Behind a travelling carriage, its deck plate sticks out as a service platform. It needs support from below, at two places on each carriage; that makes 24 supports a year.

- The carriage's rear wall is an upright steel plate. Its outer face is the datum.
- The deck, 29 thick, is horizontal and reaches 620 out from that face.
- Load: a fitter with tools, 1.5 kN, standing anywhere up to the edge. Assume that one support takes it all.
- A fixed sheet cover runs below, so keep within 240 of the deck's underside.
- Cables leave the wall between the two supports, which should stay slim.
- People walk past the edge, and nothing should protrude there.

A plain upright rib does this with one laser-cut piece of 15 mm S355, welded to the wall and along the deck's underside.

It is 610 long and ends 10 short of the deck's edge. That leaves a ledge for the weld and keeps the end out of people's way.

Bending is greatest at the wall, so the rib is 100 deep there and tapers to 80 at the tip. With 1.5 kN at the deck's edge, the moment at the wall is 1.5 × 0.62 = 0.93 kN m. The rib alone has a section modulus of 15 × 100² / 6 = 25,000 mm³, which gives 37 MPa, and the deck welded on top lowers that. The depth also leaves 140 of the permitted room free. There are no holes or folds.

CAD program (build123d, mm):

```python
"""Platform rib, seen from the side: the wall's outer face is at x = 380, the deck's underside at y = 0."""

from collections import defaultdict
from build123d import *

BOX_Y = 380
WALL_T = 15
PLATFORM_Y = 1000
INSET = 10
PITCH = {3: 0.5, 4: 0.7, 5: 0.8, 6: 1, 8: 1.25, 10: 1.5, 12: 1.75, 16: 2, 20: 2.5, 22: 1.5, 32: 1.5, 40: 1.5}
LEAD_IN, REAM_STOCK = 0.5, 0.3
UP = (0, 0, 1)


def drill(holes):
    """Cuts the holes into the part that is being built."""
    alike = defaultdict(list)
    for h in holes:
        alike[h._replace(at=None)].append(Plane(h.at, z_dir=h.along).location)
    for h, places in alike.items():
        r = h.d / 2
        mouth = [(h.head / 2, 0), (h.head / 2, h.sink), (r, h.sink)] if h.sink else [(r + LEAD_IN, 0), (r, LEAD_IN)] if h.kind == "seat" else [(r, 0)]
        floor = [(0, h.depth)]
        if h.kind == "tap":
            core, end = r - PITCH[h.d] / 2, h.depth + 2 * PITCH[h.d]
            floor = [(core, h.depth), (core, end), (0, end + 0.6 * core)]
        if h.kind == "pin":
            core, end = r - REAM_STOCK / 2, h.depth + 1
            floor = [(core, h.depth), (core, end), (0, end + 0.6 * core)]
        if h.kind == "mark":
            floor = [(0, h.depth + 0.6 * r)]
        cutter = turned([(0, 0), *mouth, (r, h.depth), *floor])
        with Locations(*places):
            add(cutter, mode=Mode.SUBTRACT)


def turned(profile, holes=()):
    """A profile of (radius, z) revolved about z."""
    with BuildPart() as part:
        with BuildSketch(Plane.XZ):
            Polygon(*profile, align=None)
        revolve(axis=Axis.Z)
        drill(holes)
    return part.part


outline = [(BOX_Y, -100), (PLATFORM_Y - INSET, -80), (PLATFORM_Y - INSET, 0), (BOX_Y, 0)]
t = WALL_T
holes = ()
windows = ()

with BuildPart() as part:
    with BuildSketch():
        Polygon(*outline, align=None)
        for x, y, *size in windows:
            with Locations((x, y)):
                if len(size) == 1:
                    Circle(size[0] / 2, mode=Mode.SUBTRACT)
                else:
                    RectangleRounded(*size, mode=Mode.SUBTRACT)
    extrude(amount=t, dir=UP)
    drill(holes)

result = part.part
```
